A lift cylinder stands on its foot in a stacker's mast, and 722 mm higher its 63.5 mm barrel lies in the open notch of a steel plate 19 mm thick. Design what keeps it there. From the barrel's axis, the plate's edge is 22 mm back, with two M6 threads in it, 102 mm apart, at mid-thickness. The ram's 30 kN thrust may run up to 10 mm out of line, which puts about 0.4 kN sideways on the barrel here. The barrel mustn't be squeezed, since a piston runs in it. The carriage's cross member passes on every lift, hollowed to a radius of 48 mm round the axis. Make 200 a year, removable for service.

A half-round strap over the barrel, screwed to the plate's edge, does this with one piece and two screws. The side force is small, so 3 mm S235 is enough, cut as a strip 19 mm high to match the plate.

The bore is 64.3 mm, 0.4 mm of room all round. That steadies the barrel but can't pinch it, however hard the screws are tightened, because the feet seat on the plate's edge first. The strap's outside radius is then 35 mm, which leaves 13 mm to the passing cross member.

From the half circle the sides run straight back 22 mm to the plate, and the feet turn outward to 61 mm from the axis, with 6.6 mm holes for the screws. The feet are bent first and the middle is pressed round a mandrel afterwards, while the ends are still free to move. Rolls can't do it: only 15 mm of straight strip lies between the half circle and each foot's bend, and the feet would meet the outer rolls.

CAD program (CadQuery, mm):

```python
"""Cylinder strap. Steadies the barrel in the plate's notch. The origin lies on the barrel's axis, level with the plate's underside; the plate is toward -x"""

import cadquery as cq

T3 = 3.04
T19 = 19.05
BEND_R = 4
CLEAR = {3: 3.4, 4: 4.5, 5: 5.5, 6: 6.6, 8: 9, 10: 11, 12: 13.5, 16: 17}  # ISO 273 clearance holes
RAM_X = -82
BARREL_D = 63.5
BRIDGE_BACK = RAM_X - 22
BRIDGE_BORE = BARREL_D + 0.8
STRAP_SCREWS = [(y, T19 / 2) for y in (-51, 51)]

back, end = BRIDGE_BACK - RAM_X, STRAP_SCREWS[1][0] + 10
front = back + T3
r_in = BRIDGE_BORE / 2
r_out = r_in + T3

strap = (
    cq.Workplane("XY")
    .moveTo(back, -end)
    .lineTo(back, -r_in)
    .lineTo(0, -r_in)
    .threePointArc((r_in, 0), (0, r_in))
    .lineTo(back, r_in)
    .lineTo(back, end)
    .lineTo(front, end)
    .lineTo(front, r_out)
    .lineTo(0, r_out)
    .threePointArc((r_out, 0), (0, -r_out))
    .lineTo(front, -r_out)
    .lineTo(front, -end)
    .close()
    .extrude(T19)
)

# Bends between the feet and the legs
strap = (
    strap.edges("|Z")
    .edges(cq.selectors.BoxSelector((back - 1, -r_in - 1, -1), (back + 1, r_in + 1, T19 + 1)))
    .fillet(BEND_R + T3)
)
strap = (
    strap.edges("|Z")
    .edges(cq.selectors.BoxSelector((front - 1, -r_out - 1, -1), (front + 1, r_out + 1, T19 + 1)))
    .fillet(BEND_R)
)

# Screw holes through the feet
screw_holes = (
    cq.Workplane("YZ")
    .workplane(offset=back - 1)
    .pushPoints(STRAP_SCREWS)
    .circle(CLEAR[6] / 2)
    .extrude(T3 + 2)
)

result = strap.cut(screw_holes)
```
